- Top or bottom plate of a box beam that closes one end of a panel-holding frame and carries it on a central turning flange.
- Datum: middle of the beam's inner face.
- The inner wall is straight, 4,140 mm long. The outer wall is 180 mm away at both ends, and from 1,680 mm either side of the middle it runs straight at 340 mm.
- These walls are 230 mm high and stand between the two plates.
- The frame's side beams load it with 7 kN each, 1,900 mm from the middle. The turning flange is 560 mm in diameter.
- The frame rolls up to 72° each way.
- 12 a year, painted.

With the frame level, the top and bottom plates take most of the beam's bending. The worst section is at the edge of the turning flange: 7 kN × (1,900 − 280) mm = 11.3 kN m. Divided by the 240 mm between the plates' middles, that is 47 kN in each.

A 10 mm plate of S355, 340 mm deep there, sees 47,000/(340 × 10) = 14 MPa. The low stress keeps the frame's sag small.

The outline follows the walls' outer faces: a rectangle with its two outer corners cut off, where the moment has faded. It is laser-cut in one piece, so no joint falls under the flange. There are no holes. The plate is symmetrical and serves as top or bottom.

The model, in FreeCAD:

```python
"""End lid. The origin is the middle of the whole frame, at half the plate's thickness: the beam's inner face lies at y = 4680, and its outer wall toward +y."""

import FreeCAD as App
import Part
from FreeCAD import Vector

LONG_HALF = 4620
CORNER_T = 30
END_X = 2070
END_D = 340
END_NOSE = 180
END_CHAMFER_X = 1680
END_T = 10


def mirrored(half):
    """The right half of an outline, followed by its mirror image."""
    return [*half, *[(-u, v) for u, v in reversed(half)]]


END_Y = LONG_HALF + 2 * CORNER_T
END_PLAN = [(END_X, END_Y), (END_X, END_Y + END_NOSE), (END_CHAMFER_X, END_Y + END_D)]


def make_end_lid():
    points = [Vector(x, y, -END_T / 2) for x, y in mirrored(END_PLAN)]
    plan = Part.Face(Part.makePolygon([*points, points[0]]))
    return plan.extrude(Vector(0, 0, END_T))


result = make_end_lid()
Part.show(result)
```
